Floor and rear wall of a robot's control housing, welded to its other sheets. x from the housing's middle, y from the traverse beam's, z from the underside.

Side sheets: inner faces x ±173. Front wall runs through (±173, 36) and (±146, 13). Rear: y 451, to z 114.

M4 fixings: drives x −128/−58/12, y 40/204; switchgear x −146/−102/−71/−33, y 226/310; resistor x −113/41, y 350. M3: board posts x 71/159, y 218/322/378; supply, screwed from below, x 79/145, y 56/188. Chain below: M5, x 74, y 245/295.

Rear: 92 mm fan at x 100, z 60, M4 on 82.5 square. A 90 wide chain leaves at x −64, underside z 69.5.

Cables pass down near (24, 270) and (−148, 412). Gear weighs 7 kg, shaken at 6.5 m/s². 200 a year, oily air.

One laser-cut sheet with a single bend makes both floor and rear wall, so the fan and the gear share a stiff corner without a weld seam between them. DC01, 3 mm thick, welds to the neighbouring sheets and carries 7 kg easily.

Three millimetres is little thread for M4 and M5 under shaking. Those holes are cut at 6.1 and 7.1 mm to take the collars of weld nuts, which also lets the drives, switchgear and resistor be fitted from inside alone. The light board posts use M3 threads straight in the sheet. The supply and fan get clearance holes.

The cable ways are 44 × 70 and 30 × 50 with 10 mm corners, so a rubber edging can follow them. The rear notch is 96 wide and reaches down to z 68.5, leaving the chain 3 mm each side and 1 below. Nine slots 5 mm wide form the fan's grille.

The part in CadQuery (millimetres):

```python
"""Control floor."""

import itertools
import math
import cadquery as cq

CLEARANCE = {3: 3.4, 4: 4.5, 5: 5.5, 6: 6.6, 8: 9, 10: 11, 16: 17.5, 20: 22}
NUT_COLLAR, NUT_PLAY = {4: 6, 5: 7}, 0.1  # a weld nut's centring collar, and its play in the sheet's hole
CONTROL_X, CONTROL_Z, CONTROL_HALF, CONTROL_Y, CONTROL_T = -451, 1145, 176, (13, 451), 3
REAR_WALL_H = 114
FRONT_CORNER = (146, 36)
SERVO_DRIVE, SERVO_DRIVE_X, SERVO_DRIVE_Y = (60, 150, 170), (-128, -58, 12), 122
SUPPLY_AT = (112, 122)
GEAR = {"contactor": ((45, 70, 85), (-146, 268)), "breaker": ((36, 70, 75), (-102, 268)), "control breaker": ((18, 70, 75), (-71, 268)), "filter": ((50, 70, 40), (-33, 268))}
RESISTOR, RESISTOR_AT, FAN, FAN_AT = (40, 140, 20), (-36, 350), (92, 25, 82.5), (100, 60)
FLOOR_HOLES, FLOOR_HOLE_R = [((24, 270), (44, 70)), ((-148, 412), (30, 50))], 10
CONTROLLER = (100, 172)
CONTROLLER_AT = (115, 298)
BOARD_EDGE = 6
CONTROLLER_MIDDLE = 24
ARM_X = -515  # middle of the cross beam and of both stages
CHAIN_W, CHAIN_H, CHAIN_PITCH, CHAIN_SCREWS = 90, 35, 46, 25
TRAVERSE_CHAIN_X, TRAVERSE_CHAIN_Y = -400, 270  # where the traverse chain begins
CROSS_CHAIN_Z = 1232  # where the crosswise chain begins


def both(size, about=0):
    return about - size, about + size


def grid(xs, ys):
    return list(itertools.product(xs, ys))


def ear_holes(size, at):
    return [(at[0], y) for y in both(size[1] / 2 + 7, at[1])]


def floor_holes(points, d):
    return cq.Workplane("XY").pushPoints(points).circle(d / 2).extrude(CONTROL_T)


half, rear, notch = CONTROL_HALF - CONTROL_T, CONTROL_Y[1], both(CHAIN_W / 2 + 3, ARM_X - CONTROL_X)
sill = CROSS_CHAIN_Z - CHAIN_H / 2 - CONTROL_Z - 1
bend = 2 * CONTROL_T  # outer radius
rear_plane = cq.Workplane("XZ", origin=(0, rear, 0))

# floor and rear wall, folded from one sheet
floor = (
    cq.Workplane("YZ")
    .moveTo(CONTROL_Y[0], 0)
    .lineTo(rear - bend, 0)
    .tangentArcPoint((rear, bend), relative=False)
    .lineTo(rear, REAR_WALL_H)
    .lineTo(rear - CONTROL_T, REAR_WALL_H)
    .lineTo(rear - CONTROL_T, bend)
    .tangentArcPoint((rear - bend, CONTROL_T), relative=False)
    .lineTo(CONTROL_Y[0], CONTROL_T)
    .close()
    .extrude(half, both=True)
)

# front corners
for side in (-1, 1):
    corner = [(side * half, FRONT_CORNER[1]), (side * FRONT_CORNER[0], CONTROL_Y[0]), (side * half, CONTROL_Y[0])]
    floor = floor.cut(cq.Workplane("XY").polyline(corner).close().extrude(CONTROL_T))

# notch for the crosswise chain
floor = floor.cut(
    rear_plane.moveTo(notch[0], sill)
    .lineTo(notch[1], sill)
    .lineTo(notch[1], REAR_WALL_H)
    .lineTo(notch[0], REAR_WALL_H)
    .close()
    .extrude(CONTROL_T)
)

# cable ways
for at, size in FLOOR_HOLES:
    floor = floor.cut(cq.Workplane("XY").center(*at).rect(*size).extrude(CONTROL_T).edges("|Z").fillet(FLOOR_HOLE_R))

# fan grille
for k in range(-4, 5):
    length = round(2 * math.sqrt(42 ** 2 - (9 * k) ** 2))
    floor = floor.cut(rear_plane.pushPoints([(FAN_AT[0], FAN_AT[1] + 9 * k)]).slot2D(length, 5).extrude(CONTROL_T))

# weld nuts for the servo drives, the gear and the resistor, which lies crosswise
gear_nuts = [hole for x in SERVO_DRIVE_X for hole in ear_holes(SERVO_DRIVE, (x, SERVO_DRIVE_Y))]
gear_nuts += [hole for size, at in GEAR.values() for hole in ear_holes(size, at)]
gear_nuts += [(x, RESISTOR_AT[1]) for x in both(RESISTOR[1] / 2 + 7, RESISTOR_AT[0])]
floor = floor.cut(floor_holes(gear_nuts, NUT_COLLAR[4] + NUT_PLAY))

# controller: one in each corner, and a pair between them
controller_holes = grid(
    both(CONTROLLER[0] / 2 - BOARD_EDGE, CONTROLLER_AT[0]),
    both(CONTROLLER[1] / 2 - BOARD_EDGE, CONTROLLER_AT[1]) + (CONTROLLER_AT[1] + CONTROLLER_MIDDLE,),
)
floor = floor.cut(floor_holes(controller_holes, 3))

# fan screws
fan_holes = grid(both(FAN[2] / 2, FAN_AT[0]), both(FAN[2] / 2, FAN_AT[1]))
floor = floor.cut(rear_plane.pushPoints(fan_holes).circle(CLEARANCE[4] / 2).extrude(CONTROL_T))

# weld nuts for the traverse chain's end link
chain_holes = [(TRAVERSE_CHAIN_X + CHAIN_PITCH / 2 - CONTROL_X, y) for y in both(CHAIN_SCREWS, TRAVERSE_CHAIN_Y)]
floor = floor.cut(floor_holes(chain_holes, NUT_COLLAR[5] + NUT_PLAY))

# power supply
supply_holes = grid(both(33, SUPPLY_AT[0]), both(66, SUPPLY_AT[1]))
floor = floor.cut(floor_holes(supply_holes, CLEARANCE[3]))

result = floor
```
